- Job: carries a sliding rack across the top of a gearbox and bolts the whole actuator to a machine.
- Datum: middle of the base, Z up, rack along X.
- Gearbox below: 80 mm square face; four M5 screws on a 94 mm circle at 45°, reaching 10.8 mm in; M3 screws at (±16, 27.5); 3 mm dowels at (±16, -29). A 34 mm boss at (0, -15) rises 3 mm through the face.
- Rack axis: Y 5, Z 28. Two bushes, 26 mm body, 31 x 3 mm flange, 31 mm long, enter from both sides.
- Pinion shaft at (0, -15): 25 mm pinion from Z 19 to 37; bearing 22 x 6 mm from Z 42, with a 1.2 mm wave washer above.
- Machine plate at X -41: M8 bolts at Y ±49, Z 13 and 43. No bush may touch it.
- Load: 450 N along the rack, 164 N across it.
- A 71 mm name plate goes on top.
- Indoors; 5,000 a year.

The housing needs ears, bosses and a hollow inside, 5,000 times a year, so I die-cast it in A380 and cut only the seats, holes and joint faces. Walls are about 3.5 mm with 1.5° of draft, and the room is open at the base so that its core pulls straight out.

Each bush is held twice: by a pad behind its flange, and near its inner end by a 3 mm cross rib at X ±16. That keeps the 164 N from tipping it. Both bush seats are bored in line. The bearing seat is cut in the same set-up as the base, so the pinion shaft stands square to the gearbox.

The ears are 12.4 mm thick at their foot and cored from the mounting side, which leaves 3.2 to 4.3 mm at the pockets' floors and avoids a thick lump of metal. The rear bush's seat is deep enough to sink its flange 0.5 mm below the mounting face. The dowel posts clear the gearbox's boss by 1.1 mm.

The part in CadQuery (millimetres):

```python
"""Rack housing."""

from math import cos, radians, sin, tan
import cadquery as cq

FRAME = 80
FRAME_R = 6.5
BOLT_CIRCLE = 94
CORNERS = (45, 135, 225, 315)
HOUSING_H = 53.5
STOCK = 0.5  # on the machined faces of die castings
CAST_FILLET = 0.8
LEAD_IN = 0.4
SEAM_CHAMFER = 0.5
PITCHES = {3: 0.5, 4: 0.7, 5: 0.8, 8: 1.25}  # ISO coarse threads

PINION_MODULE, PINION_TEETH, PINION_SHIFT = 1.25, 17, 0.5
PINION_PITCH_R = PINION_MODULE * PINION_TEETH / 2
OUTPUT_OFFSET = 15
OUTPUT_AT = (0, -OUTPUT_OFFSET)
UPPER_BEARING = (10, 22, 6, 13.8)  # 6900
OUTPUT_WAVE = (21.6, 17.8, 0.3, 1.2)
RACK_D = 20
RACK_PITCH_LINE = RACK_D / 2 - PINION_MODULE
RACK_Y = PINION_PITCH_R + PINION_SHIFT * PINION_MODULE + RACK_PITCH_LINE - OUTPUT_OFFSET
RACK_Z = 28  # above the housing's base
GUIDE_OD = 26
GUIDE_FLANGE_T = 3
GUIDE_SEAT_X, GUIDE_SPOT_D = 38.7, 31.6
GUIDE_SINK = 0.5  # the rear bush's flange lies this far under the mounting face
HOUSING_DRAFT = 1.5
HOUSING_WALL = 3.5
HOUSING_TOP = 4.2
EAR_Z = 2.5
EAR_SPAN, EAR_FACE_X, EAR_T, EAR_PAD_Y = 118, -41, 12.4, 39
PAD_DRAFT, EAR_BEVEL, CORNER_R = 0.8, 1.5, 2.3
REAR_SEAT_X = EAR_FACE_X + GUIDE_SINK + GUIDE_FLANGE_T
EAR_HOLE, EAR_HOLES_Y, EAR_HOLES_Z = 8.5, 98, 30  # for M8 bolts
EAR_POCKET = ((38.3, 7), (42, 7), (42, 21), (54, 21), (54, 35), (42, 35), (42, 49), (32, 49), (32, 21), (38.3, 21))  # cores an ear out from behind
EAR_POCKET_X = -33  # its floor
EAR_STEP, EAR_STEP_X = ((35.5, 7), (40.5, 7), (40.5, 25), (35.5, 25)), -39  # a step in its mouth, so that the pad's bevel leaves no knife edge
LUG_H = 10
RECESS_A, RECESS_B = 28, 33  # corners of the recess over each front screw
LABEL_SEAT_D, LABEL_SEAT_DEPTH = 72, 1.2
EDGE_R = 0.8
ROOM_A, ROOM_B, ROOM_C, ROOM_D = 24.8, 31.5, 28.5, 31  # corners of the room inside
RIB_X, RIB_T, RIB_Z = 16, 3, 11  # cross ribs that carry the bushes' inner ends
PAD_X, PAD_W = 33, 32  # pads behind the bushes' flanges
POST_Y, POST_D, POST_DRAFT = 27.5, 6.2, 1.2
CASE_SCREWS_AT = ((RIB_X, POST_Y), (-RIB_X, POST_Y))  # clear of the last gear wheel in the gearbox
DOWEL_Y = 29  # their cast posts stand clear of the case's bearing boss
CASE_DOWELS_AT = ((RIB_X, -DOWEL_Y), (-RIB_X, -DOWEL_Y))  # beside the pinion shaft
PIN_D = 3
PIN_PRESS = 0.025
CASE_DOWEL_IN = 7
M5_TAP, M3_TAP = (5, 13, 17), (3, 9, 11)  # thread, its length and the drilled depth
UPPER_BEARING_Z, UPPER_BOSS_D, UPPER_WEB_W = 42, 28, 9
UPPER_SEAT_Z = UPPER_BEARING_Z + UPPER_BEARING[2] + OUTPUT_WAVE[3]


def slope(angle):
    return tan(radians(angle))


def polar(r, angle):
    return r * cos(radians(angle)), r * sin(radians(angle))


BOLTS_AT = [polar(BOLT_CIRCLE / 2, a) for a in CORNERS]
EAR_HOLES_AT = [(side * EAR_HOLES_Y / 2, RACK_Z + way * EAR_HOLES_Z / 2) for side in (-1, 1) for way in (-1, 1)]
GUIDE_SEATS = [  # planes that look into the housing
    cq.Plane.named("ZY", (GUIDE_SEAT_X, RACK_Y, RACK_Z)),
    cq.Plane.named("YZ", (REAR_SEAT_X, RACK_Y, RACK_Z)),
]


def turned(*points):
    """A section of (radius, height) points, revolved about Z."""
    return cq.Workplane("XZ").polyline(points).close().revolve(360, (0, 0, 0), (0, 1, 0))


def cone(d, z0, z1, draft):
    """A round boss or core, d across at z0, that narrows by its draft toward z1 (widens, if the draft is negative)."""
    return turned((0, z0), (d / 2, z0), (d / 2 - abs(z1 - z0) * slope(draft), z1), (0, z1))


def flared_block(x, y, width, length, z0, z1, draft):
    """A sharp-cornered block, width by length at z0, that widens by its draft toward z1."""
    growth = 2 * (z1 - z0) * slope(draft)
    return (
        cq.Workplane("XY", origin=(x, y, z0))
        .rect(width, length)
        .workplane(offset=z1 - z0)
        .rect(width + growth, length + growth)
        .loft(ruled=True)
    )


def seat(d, depth, lead_in=LEAD_IN):
    """A bore that goes up from z = 0, with its lead-in."""
    return turned((0, 0), (d / 2 + lead_in, 0), (d / 2, lead_in), (d / 2, depth), (0, depth))


def tapped(d, length, drilled):
    """A blind tapped hole that goes up from z = 0."""
    core = cq.Workplane("XY").circle(round(d - PITCHES[d], 1) / 2).extrude(drilled)
    return cq.Workplane("XY").circle(d / 2).extrude(length).union(core)


HOUSING_CEILING = HOUSING_H - HOUSING_TOP


def housing_room():
    """The room that the core forms: open below, with cross ribs, posts, pads and the bearing boss hanging into it."""
    half, low = FRAME / 2 - HOUSING_WALL, -STOCK
    side = [(half, ROOM_A), (ROOM_B, ROOM_A), (ROOM_A, ROOM_B), (ROOM_A, half), (-ROOM_C, half), (-ROOM_C, ROOM_D), (-ROOM_D, ROOM_C), (-half, ROOM_C)]
    outline = side + [(x, -y) for x, y in reversed(side)]
    inner_corners = cq.selectors.BoxSelector((1 - half, 1 - half, -1), (half - 1, half - 1, 1))
    mouth = cq.Sketch().polygon(outline + outline[:1]).vertices(-inner_corners).fillet(2.2)
    room = (
        cq.Workplane("XY", origin=(0, 0, low))
        .placeSketch(mouth)
        .extrude(HOUSING_CEILING - low, taper=HOUSING_DRAFT)
    )
    for x, y in CASE_SCREWS_AT + CASE_DOWELS_AT:  # posts, joined to the wall
        post = (
            cq.Workplane("XY", origin=(x, 1.3 * y, low))
            .slot2D(0.6 * abs(y) + POST_D, POST_D, 90)
            .extrude(HOUSING_H, taper=-POST_DRAFT)
        )
        room = room.cut(post)
    for x in (RIB_X, -RIB_X):
        room = room.cut(flared_block(x, (POST_Y - OUTPUT_OFFSET) / 2, RIB_T, POST_Y + OUTPUT_OFFSET, RIB_Z, HOUSING_H, HOUSING_DRAFT))
    pads = (
        cq.Sketch()
        .push([(FRAME / 2, RACK_Y), (-FRAME / 2, RACK_Y)])
        .rect(FRAME - 2 * PAD_X, PAD_W)
        .reset()
        .vertices()
        .fillet(1)
    )
    room = room.cut(
        cq.Workplane("XY", origin=(0, 0, RIB_Z)).placeSketch(pads).extrude(HOUSING_H - RIB_Z, taper=-HOUSING_DRAFT)
    )
    boss_z, boss_top = UPPER_BEARING_Z - STOCK, HOUSING_H - STOCK
    boss = cone(UPPER_BOSS_D, boss_z, boss_top, -3.5).translate((*OUTPUT_AT, 0))
    web = flared_block(0, UPPER_WEB_W / 2 - OUTPUT_OFFSET, 2 * RIB_X, UPPER_WEB_W, boss_z, boss_top, 3.5)  # ties the boss to both ribs
    room = room.cut(boss).cut(web).edges(">Z").fillet(0.5)
    core = cone(UPPER_BEARING[1] - 0.5, boss_z, UPPER_SEAT_Z - STOCK, 3.7).edges(">Z").fillet(CAST_FILLET)
    return room.union(core.translate((*OUTPUT_AT, 0)))


def ear_pockets():
    """What the slide forms in the mounting face."""
    root = EAR_POCKET_X - EAR_T - 2
    pockets = cq.Workplane("XY")
    for outline, x in ((EAR_POCKET, EAR_POCKET_X), (EAR_STEP, EAR_STEP_X)):
        points = [(z, y) for y, z in outline]
        floor = cq.Sketch().polygon(points + points[:1]).vertices().fillet(1.5)
        core = (
            cq.Workplane("ZY", origin=(x, 0, 0))
            .placeSketch(floor)
            .extrude(x - root, taper=-3.5)
            .edges(">X")
            .fillet(CAST_FILLET)
        )
        pockets = core if x == EAR_POCKET_X else pockets.union(core)
    return pockets.mirror("XZ", union=True)


def housing_foot():
    plan = cq.Sketch().rect(FRAME, FRAME).vertices().fillet(FRAME_R)
    base = cq.Workplane("XY", origin=(0, 0, EAR_Z)).placeSketch(plan)
    lugs = base.extrude(LUG_H - EAR_Z, taper=HOUSING_DRAFT).edges(">Z").fillet(EDGE_R)
    return lugs.union(
        cq.Workplane("XY", origin=(0, 0, -STOCK)).placeSketch(plan).extrude(EAR_Z + STOCK)
    )


def ear_bevels(*points):
    """Cuts along both ears, from a section of (y, z) points."""
    return cq.Workplane("YZ").polyline(points).close().extrude(FRAME, both=True).mirror("XZ", union=True)


def housing_casting():
    half, rise = FRAME / 2, HOUSING_H - EAR_Z
    ear_inner, ear_back = EAR_FACE_X + EAR_T, EAR_FACE_X - 4
    front = [(half, RECESS_A), (RECESS_B, RECESS_A), (RECESS_A, RECESS_B), (RECESS_A, half), (ear_inner, half)]
    ear = [(ear_inner, EAR_SPAN / 2), (ear_back, EAR_SPAN / 2), (ear_back, EAR_PAD_Y + 1), (-half, EAR_PAD_Y - 2)]
    outline = front + ear + [(x, -y) for x, y in reversed(front + ear)]
    # walls with the two corner recesses and the two ears
    recesses = cq.selectors.BoxSelector((RECESS_A - 1, -RECESS_B - 1, -1), (RECESS_B + 1, RECESS_B + 1, 1))
    corners = cq.selectors.BoxSelector((ear_inner - 1, -EAR_SPAN, -1), (FRAME, EAR_SPAN, 1)) - recesses
    plan = (
        cq.Sketch()
        .polygon(outline + outline[:1])
        .vertices(recesses)
        .fillet(EDGE_R)
        .reset()
        .vertices(corners)
        .fillet(CORNER_R)
    )
    casting = cq.Workplane("XY", origin=(0, 0, EAR_Z)).placeSketch(plan).extrude(rise, taper=HOUSING_DRAFT)
    mounting_face = cq.Plane(
        origin=(EAR_FACE_X - STOCK / 2, 0, HOUSING_H), xDir=(0, 1, 0), normal=(1, 0, -slope(PAD_DRAFT))
    )
    casting = casting.cut(cq.Workplane(mounting_face).rect(4 * FRAME, 4 * FRAME).extrude(-FRAME))
    casting = casting.edges(">Z").filter(lambda e: e.Center().x > ear_inner - 2).fillet(EDGE_R)
    # bevels on the ears' upper corners
    tip = EAR_SPAN / 2 - rise * slope(HOUSING_DRAFT)
    casting = casting.cut(
        ear_bevels((tip - EAR_BEVEL, HOUSING_H), (tip + EAR_BEVEL, HOUSING_H - 2 * EAR_BEVEL), (tip + EAR_BEVEL, HOUSING_H))
    )
    # square foot, whose corners are the lugs under the recesses
    casting = (
        casting.union(housing_foot())
        .cut(cone(LABEL_SEAT_D, HOUSING_H, HOUSING_H - LABEL_SEAT_DEPTH, 15))
        .cut(housing_room())
        .cut(ear_pockets())
    )
    # cored leads for the four M5 screws; those in the ears' roots go deeper
    for x, y in BOLTS_AT:
        casting = casting.cut(cone(4, -STOCK, LUG_H + (1.5 if x < 0 else -1.5), 3).translate((x, y, 0)))
    return casting


def make_rack_housing():
    """Origin in the middle of its base."""
    housing = housing_casting().cut(cq.Workplane("XY").rect(4 * FRAME, 4 * FRAME).extrude(-FRAME))
    seam = housing.faces("<Z").val().outerWire().Edges()
    housing = housing.newObject(seam).chamfer(SEAM_CHAMFER)
    housing = housing.cut(
        cq.Workplane("YZ", origin=(EAR_FACE_X, 0, 0)).rect(4 * FRAME, 4 * FRAME).extrude(-FRAME)
    )
    housing = housing.cut(
        cq.Workplane("YZ").pushPoints([(RACK_Y, RACK_Z)]).circle(GUIDE_OD / 2).extrude(FRAME, both=True)
    )
    housing = housing.cut(
        cq.Workplane("YZ").pushPoints(EAR_HOLES_AT).circle(EAR_HOLE / 2).extrude(FRAME, both=True)
    )
    # bevels on the ears' lower corners
    tip = EAR_SPAN / 2
    housing = housing.cut(ear_bevels((tip - EAR_BEVEL, EAR_Z), (tip, EAR_Z), (tip, EAR_Z + EAR_BEVEL)))
    for plane in GUIDE_SEATS:
        housing = housing.cut(cq.Workplane(plane).circle(GUIDE_SPOT_D / 2).extrude(-GUIDE_FLANGE_T))
        housing = housing.cut(cq.Workplane(obj=seat(GUIDE_OD, 1).val().moved(plane.location)))
    housing = housing.cut(
        seat(UPPER_BEARING[1], UPPER_SEAT_Z - UPPER_BEARING_Z + STOCK).translate((*OUTPUT_AT, UPPER_BEARING_Z - STOCK))
    )
    for x, y in BOLTS_AT:
        housing = housing.cut(tapped(*M5_TAP).translate((x, y, 0)))
    for x, y in CASE_SCREWS_AT:
        housing = housing.cut(tapped(*M3_TAP).translate((x, y, 0)))
    for x, y in CASE_DOWELS_AT:
        housing = housing.cut(seat(PIN_D - PIN_PRESS, CASE_DOWEL_IN + 1, 0.3).translate((x, y, 0)))
        housing = housing.cut(
            cq.Workplane("XY", origin=(x, y, 0)).circle(PIN_D / 2 - 0.1).extrude(CASE_DOWEL_IN + 2)
        )
    return housing


result = make_rack_housing()
```
